A toothed belt in a laboratory instrument runs round an idler that can't be reached once the machine is built. This part carries the idler and lets a fitter set the belt from a window farther back. 300 a year.

Datum: idler axis at the base plate's top; x away from the motor, y across, z up, in mm.
- Idler: 5 bore, 10 high, belt centre at z 12. Each of the belt's two runs can pull with 47 N, together 94 N, toward −x.
- Adjustment: ±5 along x.
- Base: M4 threads at x −122 and −94, y −14. The window spans x −215 to −85.
- An M4 screw at y −14, z 4 pushes toward +x from a block whose face is at x −142.
- At x −49.5 a 5.5 screw head, centred at z 6.5, must pass across toward +y with its key. The screw belongs to the slide that the belt drives; pushed by hand, the slide takes it from there up to 2 mm toward +x and 261 mm toward −x.
- Keep clear of a rod support from y 10.7 and a lift from x 22.
- Dry, indoors.

The idler and its fixing points lie up to 122 mm apart, so the part is a long flat bar, 16 mm wide and 6 mm thick, with a foot that reaches sideways to the idler. I mill it from 6061: outline, slots and a relief on one face.

Two slots, each 10 mm longer than a round hole, give the ±5 mm. Both lie within the window. The bar's square end takes the push screw. The idler's M5 thread goes through the full 6 mm.

The passing screw head reaches down to z 3.75, so a relief 12 mm wide and 3 mm deep crosses the bar there and leaves 0.75 mm of air. This is the weakest section. The pull acts 10.5 mm above its middle and 14 mm beside it: 987/24 + 1316/128 + 94/48 ≈ 53 MPa, about a fifth of the alloy's yield strength.

The relief moves with the bar, and beside the 5.5 head it has (12 − 5.5)/2 = 3.25 mm to spare each way, not 5. So the fitter pushes the slide along until the screw faces the relief. With the bar at +5 the slide stops 5 − 2 = 3 mm short of the relief's middle, and the head still passes, with 0.25 mm to spare.

The part in CadQuery (millimetres):

```python
"""Tension bar. Drawn in the instrument's coordinates: the idler's axis, the brief's datum, stands at x 440, y 151.25; z 0 is the base plate's top."""

import math
import cadquery as cq


def grid(xs, ys):
    return [(x, y) for x in xs for y in ys]


def both(size, middle=0):
    return (middle - size, middle + size)


CLEARANCE = {2: 2.4, 2.5: 2.9, 3: 3.4, 4: 4.5, 5: 5.5, 6: 6.6}
BELT_PITCH = 2
BELT_BACK = 0.38
PULLEY_TEETH = 20
PULLEY_R = PULLEY_TEETH * BELT_PITCH / (2 * math.pi)
STATION_X = 484.5
REACH = 94
GANTRY_X = STATION_X - REACH
Y_ROD_Y = 173
Y_IDLER_X = 440
END_W = 30
Y_BELT_Y = Y_ROD_Y - END_W / 2 - PULLEY_R - BELT_BACK
BRACKET_T = 6
TENSION_Y, TENSION_W, TENSION_END, TENSION_SCREW_X, TENSION_SLOT, TENSION_HEAD = Y_BELT_Y - 14, 16, 304, (318, 346), 10, 6  # at the wall's front window
TENSION_RELIEF = (12, 3)

TENSION_SCREWS = grid(TENSION_SCREW_X, (TENSION_Y,))

(near, far), head = both(TENSION_W / 2, TENSION_Y), TENSION_HEAD
rear, front = both(head, Y_IDLER_X)

# it carries the idler, which is out of reach, and is set, clamped and drawn out at the wall's window
bar = (
    cq.Workplane("XY")
    .polyline([
        (TENSION_END, near),
        (front, near),
        (front, Y_BELT_Y + head),
        (rear, Y_BELT_Y + head),
        (rear - 2 * head, far),
        (TENSION_END, far),
    ])
    .close()
    .extrude(BRACKET_T)
)
bar = bar.edges("|Z").filter(lambda e: e.Center().x > rear - 1).fillet(3)
bar = bar.edges(cq.selectors.NearestToPointSelector((rear - 2 * head, far, BRACKET_T / 2))).fillet(5)
bar = bar.edges("|Z and <X").fillet(2)

# way for the passing screw head and its key
relief = (
    cq.Workplane("XY", origin=(GANTRY_X, TENSION_Y, BRACKET_T - TENSION_RELIEF[1]))
    .box(TENSION_RELIEF[0], TENSION_W, TENSION_RELIEF[1], centered=(True, True, False))
)
bar = bar.cut(relief)

bar = (
    bar.copyWorkplane(cq.Workplane("XY"))
    .pushPoints([(Y_IDLER_X, Y_BELT_Y)])
    .circle(5 / 2)
    .cutBlind(BRACKET_T)
)
bar = (
    bar.copyWorkplane(cq.Workplane("XY"))
    .pushPoints(TENSION_SCREWS)
    .slot2D(TENSION_SLOT + CLEARANCE[4], CLEARANCE[4])
    .cutBlind(BRACKET_T)
)

result = bar
```
